Four finger screws on each plane clamp its two height runners, which makes 6,000 a year. Starting from the body's side face, each passes through a runner 6 mm thick with a 4.6 mm slot and a washer 0.8 thick and 9 across, and screws into an M4 thread 7.4 mm deep. The screw's axis is only 5.5 mm above the sole, and nothing may reach below it; outward there is 6.2 mm of room beyond the washer, as the plane may be no more than 59 mm wide. It should give about 375 N from 0.3 Nm, with damp and dusty fingers.

Damp fingers and frequent use call for a screw that does not corrode or wear quickly, so it is turned from 303 stainless and passivated.

The shank is 13 mm long. Washer and runner take 6.8, which leaves 6.2 mm in the body, about one and a half diameters. It ends 1.2 mm short of the thread's bottom, so it always clamps. The first 3 mm under the head need no thread, as they stay inside washer and runner.

The head is 10 mm across, the most that fits sensibly above the sole: 5.5 − 5 leaves 0.5 mm of clearance. At 0.3 Nm each of two fingers pushes with 0.3 / 0.010 = 30 N, so the rim has a diamond knurl. The head is 6 mm high, enough for a fingertip, and stays within the room by 6.2 − 6 = 0.2 mm.

An 8 mm step, 0.8 high, bears on the washer and keeps the knurled rim off it. Tension in the thread is about 375 / 8.8 = 43 MPa.

The part in FreeCAD (millimetres):

```python
"""Thumbscrew.

The origin is on the axis, in the face that bears on the washer, 6.8 mm out from the body's side face. z points outward.
"""

from math import cos, radians, sin, tan
import FreeCAD as App
import Part
from FreeCAD import Vector

M4 = 4
M4_LEAD_IN = 0.5
THUMB_D = 10
THUMB_H = 6
THUMB_CHAMFER = 0.6
THUMB_DIAMONDS = 24
THUMB_STEP_D, THUMB_STEP_H = 8, 0.8
THUMB_L = 13
DIAMOND_L, DIAMOND_DEPTH, DIAMOND_VEE = 2, 0.3, 120


def half_section(lengths):
    """The profile of a turned piece, from its lengths as (radius, z) points."""
    points = [Vector(r, 0, z) for length in lengths.values() for r, z in length]
    return Part.Face(Part.makePolygon(points + points[:1]))


def diamond_grooves(diameter, count, low, high, hand):
    """One hand of a diamond knurl: V grooves on a steep helix."""
    lead, root, crest = count * DIAMOND_L, diameter / 2 - DIAMOND_DEPTH, diameter / 2 + 0.1
    spread = 360 * (crest - root) * tan(radians(DIAMOND_VEE / 2)) / lead
    vee = [Vector(r * cos(radians(a)), r * sin(radians(a)), 0) for r, a in ((root, 0), (crest, -spread), (crest, spread))]
    helix = Part.makeHelix(lead, high - low, root, 0, hand < 0)
    groove = Part.Wire(helix.Edges).makePipeShell([Part.makePolygon(vee + vee[:1])], True, True)
    groove = groove.translated(Vector(0, 0, low))
    return [groove.rotated(Vector(0, 0, 0), Vector(0, 0, 1), 360 * n / count) for n in range(count)]


THUMBSCREW = {
    "tip": [(0, -THUMB_L), (M4 / 2 - M4_LEAD_IN, -THUMB_L), (M4 / 2, M4_LEAD_IN - THUMB_L)],
    "step": [(M4 / 2, 0), (THUMB_STEP_D / 2, 0), (THUMB_STEP_D / 2, THUMB_STEP_H)],
    "shoulder": [(THUMB_D / 2 - THUMB_CHAMFER, THUMB_STEP_H), (THUMB_D / 2, THUMB_STEP_H + THUMB_CHAMFER)],
    "crown": [(THUMB_D / 2, THUMB_H - THUMB_CHAMFER), (THUMB_D / 2 - THUMB_CHAMFER, THUMB_H), (0, THUMB_H)],
}

screw = half_section(THUMBSCREW).revolve(Vector(0, 0, 0), Vector(0, 0, 1), 360)
for hand in (1, -1):
    screw = screw.cut(diamond_grooves(THUMB_D, THUMB_DIAMONDS, THUMB_STEP_H, THUMB_H, hand))

result = screw
Part.show(result)
```
